- Lower rear board of a bathroom cabinet. It stiffens the case against leaning sideways.
- Heights are from the top of the cabinet's floor panel, on which the board stands, against the wall.
- It spans between two side panels, 15 mm thick and 560 mm apart inside.
- Water pipes leave the wall 333 to 433 mm up and the drain 496 mm up, near the middle, and must pass freely.
- A rear rail already ties the sides together from 593 mm upwards.
- Drawer boxes stop 116 mm from the wall, but their runners reach to 21 mm from it.
- The case, about 300 N with its drawers, is carried by its sides and must stay square.
- Damp air, and a wall that may sweat.
- Yearly need: 3,000.

A full back would need cutting on site for every pipe. A board that stops below the pipes avoids that and still braces the lower case. I make it 270 mm high, so its top edge is 63 mm under the centre of the lowest pipe and the back is open from there up to the rail.

It is 15 mm moisture-resistant MDF, 560 mm long, sawn, bored in a jig and lacquered. At this thickness it clears the runners by 6 mm and the ends take glued 6 mm dowels with 4.5 mm of board on each side of the hole. A thin panel would need grooves in the sides instead.

Each end has two dowels, 192 mm apart. The spacing does the bracing: 10 Nm of racking at one end becomes a pair of forces of only 10 / 0.192 = 52 N. The holes are 20 mm deep, since most of each dowel must sit here and not in the thin side panel.

The model, in FreeCAD:

```python
"""Back board, about its middle: z = 0 is 135 mm above the top of the floor panel."""

import FreeCAD as App
import Part
from FreeCAD import Vector

BOARD = 15
CASE_W = 590
INNER_W = CASE_W - 2 * BOARD
BACK_H = 270  # the back is open for pipes between this board and the rear rail
DOWEL_D, DOWEL_L, DOWEL_IN_FACE = 6, 30, 11
EDGE_DEPTH = DOWEL_L - DOWEL_IN_FACE + 1
BACK_DOWELS = (-96, 96)

depth = BOARD
height = BACK_H
dowels = [(0, z) for z in BACK_DOWELS]

board = Part.makeBox(INNER_W, depth, height, Vector(-INNER_W / 2, -depth / 2, -height / 2))
for way in (-1, 1):
    holes = [
        Part.makeCylinder(DOWEL_D / 2, EDGE_DEPTH, Vector(way * INNER_W / 2, y, z), Vector(-way, 0, 0))
        for y, z in dowels
    ]
    board = board.cut(holes)

result = board
Part.show(result)
```
